A toothed belt pulls a sliding arm out of a robot's fork. The belt's two ends meet under a flat anchor bar on the arm, and this jaw must hold them there from below.

- Datum: the middle of the arm's 8 mm plate (y = 0, positive outward) and the joint between the belt's ends (x = 0).
- The belt is HTD 5M, 15 mm wide, its back 1.7 mm thick. It lies from y = -0.5 to 14.5.
- The anchor is 80 mm long, 18 mm thick, and reaches from y = -14 to 16.
- Two M4 x 25 screws come down beside the plate, at x = ±16, y = -8.5. On the other side the anchor ends 1.5 mm beyond the belt.
- Peak pull: 260 N.
- With the arm drawn in, a pulley's flange is 49 mm from x = 0.
- Quantity: 600 a year.

Screws fit on one side of the belt only, so a plain plate would tilt and let go of the far edge. I give the jaw a land on the screw side and a lip on the other. Both meet the anchor, and the belt lies in a channel between them.

The channel is 1.5 mm deep for a 1.7 mm back, so the shut jaw squeezes the belt by 0.2 mm. Sixteen grooves at 5 mm pitch take the teeth, eight for each end. At 260 N that is 33 N a tooth. The grooves run out through the lip, so the cutter has a free exit.

The jaw is 80 mm long, which leaves 9 mm to the pulley's flange. It is cut from 8 mm S235 plate, then milled, tapped and zinc plated. The screws find 7 mm of thread, 1.75 diameters.

The part in CadQuery (millimetres):

```python
"""Arm clamp."""

import cadquery as cq

TOOTH = {3: (2, 1.3), 5: (3, 2.2), 8: (5, 3.6)}  # width and depth of a clamp's groove for an HTD tooth, by pitch
INNER_Y = 220
INNER_T = 6
MIDDLE_T = 8
RAIL_H = 16
MIDDLE_Y = INNER_Y + INNER_T + RAIL_H
REACH_BELT_Y = 253
REACH_BELT_BACK = 1.7
REACH_CLAMP_X, REACH_CLAMP, REACH_CLAMP_T = -213, (80, 30, 18), 8
REACH_BELT_W = 15
REACH_JAW = (-13, 17.5)
SQUEEZE = {3: 0.1, 5: 0.2}  # a shut jaw presses the back of its belt so much, by pitch


def groove_places(length, pitch):
    count = length // pitch
    return [(k - (count - 1) / 2) * pitch for k in range(count)]


def tooth_grooves(length, pitch, y0, y1, depth):
    """The grooves of a belt clamp, for a belt along x."""
    width = TOOTH[pitch][0]
    return (
        cq.Workplane("XY")
        .pushPoints([(x, (y0 + y1) / 2) for x in groove_places(length, pitch)])
        .slot2D(y1 - y0 + width, width, 90)
        .extrude(-depth)
    )


MIDDLE_MID = MIDDLE_Y + MIDDLE_T / 2
REACH_CLAMP_DOWN = [(REACH_CLAMP_X + u, MIDDLE_Y - 4.5) for u in (-16, 16)]


def belt_channel(pitch, belt_y, belt_w, back):
    """The edges and the depth of the channel in which a jaw holds its belt."""
    return belt_y - TOOTH[pitch][0] / 2 - 0.5, belt_y + belt_w + 0.5, back - SQUEEZE[pitch]


def side_clamp(length, y0, y1, t, screws, pitch, belt_y, belt_w, back):
    """A jaw with its screws in a land on one side and a lip on the other; the belt lies between them, from belt_y outward, in a channel shallower than its back."""
    land, lip, deep = belt_channel(pitch, belt_y, belt_w, back)
    return (
        cq.Workplane("XY")
        .moveTo(0, (y0 + y1) / 2)
        .rect(length, y1 - y0)
        .extrude(-t)
        .edges("|Z")
        .fillet(0.5)
        .cut(cq.Workplane("XY").pushPoints(screws).circle(4 / 2).extrude(-t))
        .cut(cq.Workplane("XY").moveTo(0, (land + lip) / 2).rect(2 * length, lip - land).extrude(-deep))
        .cut(tooth_grooves(length, pitch, belt_y, y1 + 1, deep + TOOTH[pitch][1]))
    )


ARM_CLAMP = (REACH_CLAMP[0], *REACH_JAW, REACH_CLAMP_T, [(x - REACH_CLAMP_X, y - MIDDLE_MID) for x, y in REACH_CLAMP_DOWN], 5, REACH_BELT_Y - MIDDLE_MID - REACH_BELT_W / 2, REACH_BELT_W, REACH_BELT_BACK)

result = side_clamp(*ARM_CLAMP)
```
